A toy police car needs a rear wing on its tail, 100,000 a year. Measured from the centre line, the rear axle and the floor, the tail has three slots through its 1.7 mm wall, each 2.34 wide and 6 long fore and aft: one at the centre, 55 behind the axle, where the surface is about 65 high, and one 63.5 to each side, 50.5 behind, where it is about 56 high. The wing must sit down on that curved surface without a visible gap. Children will lift the whole toy by it, which is 8.3 N and may all come on the middle.

The slots suggest the structure: a blade on two end plates and a central keel, each with a tab. It is moulded in one piece of ABS, with the core standing between the end plates. The other half of the mould meets it at the blade's top, and there the lean turns round: the keel narrows by 0.6° a side both downward and upward, and the end plates' inner faces lean inward by 0.75° up to the blade and outward by as much above it. With one lean over their whole height, these faces would catch the upper half with undercuts of 0.03 to 0.04 mm.

The blade is 2.4 mm thick, 15 mm deep at the centre and 12 at the ends, with its top 72.6 to 75.2 above the floor. The end plates are 2.4 thick, just enough to cover their slots, and the keel is 2.7 at the blade's top. Their feet are cut to the tail's surface with 0.05 of clearance. The tail falls to 54 above the floor under the end plates' outer rear corner, so both `plate` and `lean` go down to 53 and the cut reaches the whole foot. If they stopped at 56, a notch 1.6 long and up to 2 high would stay visible behind each side tab.

The tabs measure 2.26 × 5.8 mm and are cemented in. One tab has about 16 mm of edge × 1.7 mm of wall = 27 mm² of joint. If the keel takes the full 8.3 N at the middle of the blade, 70.5 behind the axle, it pries about the front of its foot, 40 behind. The tab, at 55, is then pulled with 8.3 × 30.5 / 15 = 17 N, and even so the cement sees only 0.6 MPa.

The part in FreeCAD (millimetres):

```python
"""Wing."""

import math

import FreeCAD as App
import Part
from FreeCAD import Vector

TAIL = [
    (-108, 86.6, (42, 83.5), (64.5, 58), (69, 27), (72.3, 24), (74.5, 18), 75),
    (-72, 85.6, (41, 82.5), (61.5, 60), (64, 31), (72, 27), (75, 19), 75.5),
    (-52, 84, (39.5, 81), (55, 63), (59, 44), (68, 43), (75.5, 30), 76.5),
    (-34, 82, (37, 79), (51, 64), (54, 55), (64, 55), (75.5, 42), 77),
    (-10, 78.5, (32, 76.5), (44, 66), (47, 61), (60, 62), (75, 51), 77),
    (18, 73.5, (24, 72), (37, 66), (41, 62.5), (59, 63.5), (74, 53), 76.5),
    (45, 67, (11, 66), (20, 63), (25, 61), (58, 61.5), (71, 49), 74),
    (70, 61, (5, 60.5), (10, 58.5), (15, 57), (56, 57), (67, 42), 70),
]
TAIL_BULGE = (0.03, 0, 0, 0.08, 0)  # how far each panel stands out of its chord, in chords
SKIN_FOOT = 6
WING_X, WING_TABS = 63.5, [(63.5, 50.5), (0, 55)]

FLAT = App.Rotation()
ACROSS, ALONG = App.Rotation(Vector(1, 1, 1), 120), App.Rotation(Vector(1, 0, 0), 90)  # (y, z) along x; (x, z) along -y


def outline(points, at=0, plane=FLAT):
    """A closed wire through (u, v) corners."""
    return Part.makePolygon([plane.multVec(Vector(u, v, at)) for u, v in [*points, points[0]]])


def both(half):
    """A whole outline from its left half."""
    return [*half, *((-u, v) for u, v in reversed(half) if u)]


def oblong(u0, u1, v0, v1):
    return [(u0, v0), (u1, v0), (u1, v1), (u0, v1)]


def prism(points, start, end, plane=FLAT):
    """An outline drawn out from start to end."""
    return Part.Face(outline(points, start, plane)).extrude(plane.multVec(Vector(0, 0, end - start)))


def tab(x, y, z):
    """A tab that narrows toward its lower end."""
    top, bottom = z + 1.5, z - 5.5
    by = (top - bottom) * math.tan(math.radians(0.55))
    wide = oblong(x - 1.13, x + 1.13, y - 2.9, y + 2.9)
    narrow = oblong(x - 1.13 + by, x + 1.13 - by, y - 2.9 + by, y + 2.9 - by)
    return Part.makeLoft([outline(wide, top), outline(narrow, bottom)], True, True)


def band(line, near, far):
    """The outline of a strip that runs with a left half line across the whole width."""
    whole = [*((-u, v) for u, v in line[:0:-1]), *line]
    return [*((u, v + near) for u, v in whole), *((u, v + far) for u, v in whole[::-1])]


def between(rows, y):
    """The numbers of a table of rows at y, on curves that never overshoot them."""
    rates = [[(v - u) / (b[0] - a[0]) for u, v in zip(a, b)] for a, b in zip(rows, rows[1:])]
    slopes = [rates[0], *([2 * p * q / (p + q) if p * q > 0 else 0 for p, q in zip(a, b)] for a, b in zip(rates, rates[1:])), rates[-1]]
    k = min(max(sum(r[0] <= y for r in rows) - 1, 0), len(rows) - 2)
    h = rows[k + 1][0] - rows[k][0]
    t = (y - rows[k][0]) / h
    return [(1 + 2 * t) * (1 - t) ** 2 * a + t * (1 - t) ** 2 * h * p + t * t * (3 - 2 * t) * b + t * t * (t - 1) * h * q for a, b, p, q in zip(rows[k], rows[k + 1], slopes[k], slopes[k + 1])]


def panels(rows, bulges, y):
    """Start, middle and end of each panel of the left half at y, as x + iz."""
    row = between([(r[0], r[1], *(v for crease in r[2:-1] for v in crease), r[-1], SKIN_FOOT) for r in rows], y)
    creases = [complex(x, z) for x, z in zip(row[2::2], row[3::2])]
    return [(-creases[0].conjugate(), 1j * row[1], creases[0]), *((a, (a + b) / 2 + 1j * bulge * (b - a), b) for a, b, bulge in zip(creases, creases[1:], bulges))]


def bezier(*points):
    curve = Part.BezierCurve()
    curve.setPoles([Vector(*p) for p in points])
    return curve.toShape()


def section(rows, bulges, y, depth):
    """The cross-section at y of the surface that lies depth under the skin."""
    sunk = []
    for now, before, after in zip(*(panels(rows, bulges, y + step) for step in (0, -3, 3))):
        a, m, b = now
        normals = [1j * way / abs(way) for way in (4 * m - 3 * a - b, b - a, 3 * b + a - 4 * m)]
        sunk.append([(p, n, depth * math.hypot(1, ((v - u) / 6 * n.conjugate()).real)) for p, n, u, v in zip(now, normals, before, after)])
    creases = []
    for (p, n, d), (_, o, e) in zip([s[2] for s in sunk], [s[0] for s in sunk[1:]]):
        turn = (n.conjugate() * o).imag
        creases.append(p - (d + e) / 2 * (n + o) / (1 + (n.conjugate() * o).real) - 1j * (n + o) / abs(n + o) * (e - d) * turn / (turn**2 + 0.1))
    creases.append(sunk[-1][2][0] - sunk[-1][2][2] - 1j * depth)
    spans = [(-creases[0].conjugate(), sunk[0][1][0] - 1j * sunk[0][1][2], creases[0])]
    for a, b, s in zip(creases, creases[1:], sunk[1:]):
        spans.append((a, (a + b) / 2 + s[1][1] * ((s[1][0] - s[1][1] * s[1][2] - (a + b) / 2) * s[1][1].conjugate()).real, b))
    spans = [tuple(-p.conjugate() for p in reversed(s)) for s in reversed(spans[1:])] + spans
    edges = [bezier(*((p.real, y, p.imag) for p in (a, 2 * m - (a + b) / 2, b))) for a, m, b in spans]
    start, end = spans[0][0], spans[-1][2]
    return Part.Wire([*edges, Part.makeLine(Vector(end.real, y, end.imag), Vector(start.real, y, start.imag))])


def skin(rows, bulges, count, depth=0):
    """The solid under one of the car's skins, or under the surface that lies depth below it."""
    first, last = rows[0][0] - depth / 4, rows[-1][0] + depth / 4
    sections = [section(rows, bulges, first + (last - first) * k / (count - 1), depth) for k in range(count)]
    return Part.makeLoft(sections, True, False, False, 8)


blade = [(0, 74.6), (22, 74.2), (36, 75.2), (WING_X, 72.6)]
plan = [(0, 63), (24, 62), (34, 59.5), (WING_X, 59), (WING_X, 71), (36, 74), (24, 74.5), (0, 78)]
plate = [(39, 53), (39.4, 61.5), (57, 74), (75, 76.6), (74.6, 72), (68, 66), (55, 60), (55, 53)]  # its foot starts below the tail's surface
lean = [(WING_X - 1.15, 53), (WING_X + 1.25, 53), (WING_X + 0.92, 78), (WING_X - 1.34, 78), (WING_X - 1.41, 72.6)]  # the inner face turns just under the blade's top, where the mould parts
keel = [(39, 60), (40, 73), (54, 77), (82.5, 78), (82, 74.6), (68, 71.5), (62, 64), (62, 60)]
keel_lean = both([(1.17, 58), (1.35, 74.5), (1.3, 79)])  # thickest at the same parting

part = prism(both(plan), 60, 90).common(prism(band(blade, 0, -2.4), -90, -40, ALONG))
end_plate = prism(plate, 55, 70, ACROSS).common(prism(lean, -90, -30, ALONG))
middle = prism(keel, -2, 2, ACROSS).common(prism(keel_lean, -90, -30, ALONG))
part = part.fuse([end_plate, end_plate.mirror(Vector(0, 0, 0), Vector(1, 0, 0)), middle]).removeSplitter()
part = part.cut(skin(TAIL, TAIL_BULGE, 13, -0.05))
tabs = [tab(x, y, z) for x, y, z in ((*WING_TABS[0], 59), (-WING_X, WING_TABS[0][1], 59), (*WING_TABS[1], 65))]

result = part.fuse(tabs).removeSplitter()
Part.show(result)
```
